The navigation and safety electronics of a driverless vehicle are to be wired on the bench and lowered into its front bay as one unit. This part carries them. Dimensions run from the middle of the bay's floor.

- Bay: 406 mm wide; walls 78 behind and 77 ahead of the middle. The floor is flat 25 mm steel and may be drilled, except round two blind holes at 153 to either side, 36 ahead.
- Controller: 180 × 100, 58 high, M4 holes on 140 × 112.
- Sounder: 36 × 44, M4 holes 56 apart.
- A 126 mm DIN rail, M4 holes 60 apart, with units up to 125 mm across the rail and 124 high.
- Cable ports in the rear wall, from 125 to 189 to either side, start 100 above the floor and must stay free.
- Unit screws are M4 × 8 through 4 mm ears; rail screws M4 × 6 through 1 mm.
- About 2.7 kg in all; vibration from rolling on concrete. 120 a year.

I start with the tall units, because only they can block the cable ports. With the rail laid lengthways at 60 mm right of the middle, its units reach from 122.5 right to 2.5 left and stay between the ports. The low controller fits to the left of them, under its port, and the sounder at the far right.

The carrier is a flat plate of 384 × 134 mm, which drops into the bay with 10 mm or more all round. It lies on the bay's floor, so strength doesn't set its thickness; the screws do. The rail's screws reach 5 mm deep and the units' 4. In 6 mm of S235 they hold in tapped threads and still end above the floor, with no nuts to reach.

It is laser-cut, tapped M4 and zinced. Four M6 screws near the corners hold it. They are set unevenly, at 182 and 170 mm from the middle, where their heads clear the controller's and the sounder's ears.

The part in build123d (millimetres):

```python
"""Control plate. Origin: the middle of its top face, 6 above the middle of the bay's floor; +x is the vehicle's left and -y is ahead."""

from build123d import *

CONTROL_PLATE, CONTROL_T, CONTROL_SCREWS = (384, 134), 6, [(x, s * y) for x, y in ((182, 58), (-170, 52)) for s in (-1, 1)]
CONTROLLER = dict(size=(180, 100, 58), holes=[(x, y) for x in (-70, 70) for y in (-56, 56)], at=[(98, 0)], sockets={k: (24 * (k % 7 - 3), 44 * (k // 7) - 32) for k in range(14)})
SOUNDER = dict(size=(36, 44, 40), holes=[(0, -28), (0, 28)], at=[(-165, 0)], sockets={"in": (0, 14)})
RAIL_X = -60
RAIL_SCREWS = 60
CLEAR = {3: 3.4, 4: 4.5, 5: 5.5, 6: 6.6, 8: 9, 10: 11, 12: 13.5}
DOWN = (Align.CENTER, Align.CENTER, Align.MAX)
CUT = Mode.SUBTRACT


def drill(d, depth):
    Cylinder(d / 2, depth, align=DOWN, mode=CUT)


SIDES = (1, -1)


def unit_holes(*units):
    return [(ax + x, ay + y) for u in units for ax, ay in u["at"] for x, y in u["holes"]]


CONTROL_HOLES = unit_holes(CONTROLLER, SOUNDER)
RAIL_HOLES = [(RAIL_X, s * RAIL_SCREWS / 2) for s in SIDES]

with BuildPart() as plate:
    with BuildSketch():
        RectangleRounded(*CONTROL_PLATE, 6)
    extrude(amount=-CONTROL_T)
    for places, d in ((CONTROL_SCREWS, CLEAR[6]), (CONTROL_HOLES + RAIL_HOLES, 4)):
        with Locations(*places):
            drill(d, CONTROL_T)

result = plate.part
```
